I need the upper-arm plate for the jaws of a strut-climbing robot. Take the jaw's shaft axis as origin, u along the arm, v across it.

- Root: it lies flat on a gear or worm wheel, which has a 6 mm dowel on the axis and M2 threads at u, v = ±4.7.
- Elbow: a forearm plate lies on its inner face. Two 4 mm sleeves at (87.6, -2.4) and (92.4, 2.4) pass through both and carry the moment.
- A liner also lies on the inner face; its M2.5 screws come from the inside at (24, ±4).

The root sees up to 14 N m in the plate's own plane. With the jaw shut, a frame edge passes 8.4 mm from the arm's centreline. Screw heads at the root must not stand proud. Dry hall, some dust. 16 a year.

The plate is loaded in its own plane, so depth counts and thickness can stay small. The frame edge allows 8.4 mm beside the centreline; I take 7.5, which makes a bar 15 mm deep and leaves 0.9 mm.

At 3 mm thick, the weakest section runs through two countersunk root holes and keeps a modulus of about 62 mm³. 14 N m gives 226 MPa there. 7075-T6 yields near 500 MPa; 6061 at about 275 would leave almost nothing.

It is routed from 3 mm sheet with the countersinks upward, so every feature is reached from one side. The 6 mm root hole and the 4 mm sleeve holes locate. The liner holes are threaded M2.5 in the plate, so no nuts stand outside. One elbow corner is bevelled 7.5 x 7.5 mm.

CAD program (CadQuery, mm):

```python
"""Inner link left: x is u and z is v; the inner face lies at y = 0, the countersunk outer face at y = 3."""

import cadquery as cq

CLEAR = {2: 2.4, 2.5: 2.9, 3: 3.4, 4: 4.5}
SUNK_HEAD = 2.24  # ISO 10642, times the thread
SHAFT_D = 6
SLEEVE = (3.1, 4, 5.8)  # the elbow's hollow dowels: bore, outside, length
LINK_W, LINK_T = 15, 3
ELBOW = 90
ROOT_PITCH = 2 * 4.7
ELBOW_HOLES = [(ELBOW - 2.4, -2.4), (ELBOW + 2.4, 2.4)]
LINER_HOLES = [(24, -4), (24, 4)]

HALF = LINK_W / 2
KNEE = [(ELBOW, -HALF), (ELBOW + HALF, 0)]  # the elbow's bevel, flush with the forearm plate's

# The sketch plane (x, z) on the outer face; it extrudes and cuts toward -y.
link = (
    cq.Workplane("XZ", origin=(0, LINK_T, 0))
    .polyline([(-HALF, -HALF), *KNEE, (ELBOW + HALF, HALF), (-HALF, HALF)])
    .close()
    .extrude(LINK_T)
    .pushPoints([(0, 0)])
    .circle(SHAFT_D / 2)
    .cutBlind(LINK_T)
    .pushPoints(LINER_HOLES)
    .circle(2.5 / 2)
    .cutBlind(LINK_T)
    .pushPoints(ELBOW_HOLES)
    .circle(SLEEVE[1] / 2)
    .cutBlind(LINK_T)
)

# The root's countersunk screws enter from the outer face.
result = (
    link.copyWorkplane(cq.Workplane("ZX", origin=(0, LINK_T, 0)))
    .rarray(ROOT_PITCH, ROOT_PITCH, 2, 2)
    .cskHole(CLEAR[2], 2 * SUNK_HEAD, 90)
)
```
